- A fixing point on a machine's cage of mild steel tube, 40 x 40 x 3. One part is to serve three uses. Distances count from the tube's face, outward.
- Eight hold side panels: an M5 screw at 30 mm pulls a latch cup against the part. The cup's foot is 17 mm along this direction and 31 across it.
- Two hold the roof's rear corners, by an M5 screw at 30 mm.
- Two are keepers for door locks. A cam 13 mm wide turns in behind the part. The lock's axis lies at 50 mm, and its spindle is 10 mm in diameter.
- Panels and doors hang on other parts; here there is only the screws' pull and a hand tugging at a door.
- Indoors, behind covers, with some damp.
- 12 per machine, 720 a year.

Twelve places, one flat tab: at 720 a year a single laser-cut outline is cheaper to cut, stock and weld than three special ones. S235 welds readily to the cage's tubes and is coated with them.

The tab is 30 wide and 42 long. The latch's foot ends at 30 + 8.5 = 38.5, so it rests on metal along all its 17 mm; across, it overhangs by 0.5 a side. At the door locks the length has an upper limit: with the lock open, the cam lies crosswise and must pass the tab's end as the door swings. Its edge is then at 50 - 13 / 2 = 43.5, and 42 leaves 1.5 mm clear, while the cam, once turned in, still gets a broad hold behind the tab. The lock's spindle begins only at 50 - 5 = 45.

The thickness is 4, which gives the M5 thread 4 / 0.8 = 5 turns without a nut. That matters because the back can't be reached once the covers are on. The thread is drilled and tapped in a jig, 30 from the root.

The root edge is left square, for the weld. The two free corners are rounded by 4.

CAD program (FreeCAD, mm):

```python
"""Short lug."""

import FreeCAD as App
import Part
from FreeCAD import Vector

SHORT_REACH = 30
LUG_T = 4
TAB_W = 30
TAB_END = 12

reach = SHORT_REACH
hole = 5

tab = Part.makeBox(reach + TAB_END, TAB_W, LUG_T, Vector(0, -TAB_W / 2, -LUG_T))

# Round the two upright edges at the free end
corners = [
    e for e in tab.Edges
    if abs(e.CenterOfMass.x - (reach + TAB_END)) < 1e-6
    and abs(e.CenterOfMass.z + LUG_T / 2) < 1e-6
]
tab = tab.makeFillet(LUG_T, corners)

tab = tab.cut(Part.makeCylinder(hole / 2, LUG_T, Vector(reach, 0, -LUG_T)))

result = tab
Part.show(result)
```
